An adult's fingertip sets a toy's mode, sound or power from below, through a slot in its floor. This part carries the finger's push to a slide switch inside. Take z = 0 at the floor's inner face, upward, with the slot's middle as origin.
- Floor: 2.5 mm thick; slot 8 mm along the travel and 4.4 mm across. The ground is 6 mm below the outer face.
- Switch: body underside at z 3.8; lever 1.5 mm square, pointing down to z -0.2; three detents, 2 mm apart.
- Travel: 2 mm each way, ending on the slot and not in the switch.
- The slot stays covered in every position.
- Two more of these work alongside, 16.5 mm apart in the line of travel, each set by itself.
- Need: 60,000 a year.

A knob 4 mm square leaves (8 - 4) / 2 = 2 mm each way in the slot, so its ends are the stops. It stands 1 mm proud of the toy's underside: enough for a fingertip, and 5 mm clear of the ground.

Inside lies a flange 12 x 7 x 1.2 mm. At full travel it still reaches 4 mm past the middle on the trailing side, just to the slot's end. Two neighbours moved toward each other keep 16.5 - 4 - 12 = 0.5 mm between them.

A pad on top ends 0.2 mm under the switch and keeps the slider from lifting. The lever's socket is 1.9 mm square. Its 0.4 mm of play, 0.2 mm each way, lets the detent find its own place, as long as the slot's ends lie within 0.2 mm of their true place under the switch. ABS is stiff enough for the 1 mm walls round the socket, and the shape moulds in a plain two-part tool.

The part in CadQuery (millimetres):

```python
"""Slider. z = 0 lies on the pan's floor; the knob points down. The play in its socket lets the switch's detent find its place."""

import cadquery as cq

WALL = 2.5
DRAFT = 0.55
PLAY = 0.2  # between mouldings
BASE_Z = 6
FLOOR_Z = BASE_Z + WALL
KNOB = 4
SWITCH_BODY, LEVER, SLIDER = (12.6, 4, 3.7), 1.5, (12, 7, 1.2)  # SS-13D07 slide switch
SWITCH_BOARD_Z = 16

knob = cq.Sketch().rect(KNOB, KNOB).vertices().fillet(0.6).reset()

slider = (
    cq.Workplane("XY")
    .box(*SLIDER, centered=(True, True, False))
    .edges("|Z")
    .fillet(1)
)
slider = slider.union(
    cq.Workplane("XY").placeSketch(knob).extrude(-WALL - 1, taper=DRAFT)
)
slider = slider.union(
    cq.Workplane("XY", origin=(0, 0, SLIDER[2]))
    .placeSketch(knob)
    .extrude(SWITCH_BOARD_Z - SWITCH_BODY[2] - FLOOR_Z - PLAY - SLIDER[2])
)
slider = slider.cut(
    cq.Workplane("XY", origin=(0, 0, -1.5))
    .rect(LEVER + 2 * PLAY, LEVER + 2 * PLAY)
    .extrude(SWITCH_BOARD_Z + 1.5)
)

result = slider
```
